Four loose wires, a bundle 4 mm across, run through the middle of a robot joint and twist by up to a turn each way. They must not touch the motor shaft round them, which spins at 3,030 rpm while the joint's output makes 30. Measured along the axis from the output flange's inner floor, the flange offers a 17 mm bore from 0 to −12.5 mm. The shaft's 20 mm bore runs from 1.6 to 94.8 mm. A bearing of 17 mm bore in the circuit board follows at 95.4 to 99.4, and an encoder ring of 17 mm bore, fixed by two set screws, at 100.8 to 105.8. The encoder has to turn with the output. Three joints in each arm use the part, 9,000 a year.

The wires need a lining that turns slowly with the output, and the encoder needs a stem, so one tube does both. I turn it from drawn 6061-T6 tube, 19.05 mm outside and 14.05 inside, which leaves about 0.5 mm all round to the fast shaft.

Each end is turned down to 17 mm, which keeps a wall of nearly 1.5 mm. At the flange it is 0.04 mm oversize for a press fit, and the step behind it stops against the flange's floor, which sets the depth.

At the far end the journal is slightly under 17 mm and slides in the bearing. Its step stays 1 mm short of the bearing, so the tube can grow with heat without pushing on the board. The journal runs on to carry the encoder ring.

Both mouths are rounded inside, by 0.8 and 0.6 mm, because the wires rub there as they twist.

CAD program (OpenSCAD, mm):

```openscad
// Large cable tube. The output flange's inner floor, from which the brief measures, is at z = -65 here.

$fn = 96;
eps = 0.01;

SHOULDER_OFFSET = 137.8;  // upper tube beside axis 1
TIGHT = 0.02;
BOARD_T = 1.6;
HOLLOW_FACE = 6.1;  // face of a hollowed flange beyond its shoulder
PILOT = 5;
BEARING_FIT = 0.004;  // on the radius: one ring of each bearing is tight by this, and the other slides
TRACK_GAP = 0.6;
READER = [4, 4, 1.6];
TRACK_HUB = [3, 5];
BEARING_FLANGE = [0.75, 0.8];  // of the cable tube's bearing: proud, thick
STAR_TO_BOARD = 13;

// z runs along the axis to the cap and x through the side port, from where the two axes cross.
// A wave spring is: bore, outside, strip, fitted height, waves, nested turns, free height, newtons as fitted.
port = 62.2;
face = port + HOLLOW_FACE - SHOULDER_OFFSET;
ring_z = -61.4;
front = [25, 37, 7];  // bearing 6805
preload = [31, 36.6, 0.4, 1.6, 4, 2, 2.8, 180];
hub_out = 8;
steady = [17, 23, 4];  // bearing F6703 centres the cable tube in the board
tube = [19.05, 14.05, 17];  // outside, bore, seat
hub_top = 17;

front_z = ring_z + PILOT - front[2];
preload_z = front_z - preload[3];
hub_z = face - hub_out;
star_z = hub_top + 2;
board_z = star_z + STAR_TO_BOARD;
board_top = board_z + BOARD_T;
out_track_z = board_top + READER[2] + TRACK_GAP;
tube_top = out_track_z + TRACK_HUB[1];
steady_z = board_top + BEARING_FLANGE[1] - steady[2];
journal_z = steady_z - 1;

// Points of an arc about c, from angle a to angle b
function arc(c, r, a, b, steps = 24) =
    [for (i = [0 : steps]) let (t = a + (b - a) * i / steps) c + r * [cos(t), sin(t)]];

// Pressed into the output flange; its far end slides in the board's bearing. Both mouths are rounded for the wires.
module cable_tube_profile() {
    outer = tube[0] / 2;
    bore = tube[1] / 2;
    seat = tube[2] / 2;
    journal = seat - 2 * BEARING_FIT;
    neck = journal_z;
    chamfer = 0.3;
    hub_round = 0.8;
    top_round = 0.6;

    polygon(concat(
        arc([bore + hub_round, hub_z + hub_round], hub_round, 180, 270),
        [
            [seat + TIGHT - chamfer, hub_z],
            [seat + TIGHT, hub_z + chamfer],
            [seat + TIGHT, preload_z],
            [outer, preload_z],
            [outer, neck],
            [journal, neck],
            [journal, tube_top - chamfer],
            [journal - chamfer, tube_top]
        ],
        arc([bore + top_round, tube_top - top_round], top_round, 90, 180)
    ));
}

rotate_extrude() cable_tube_profile();
```
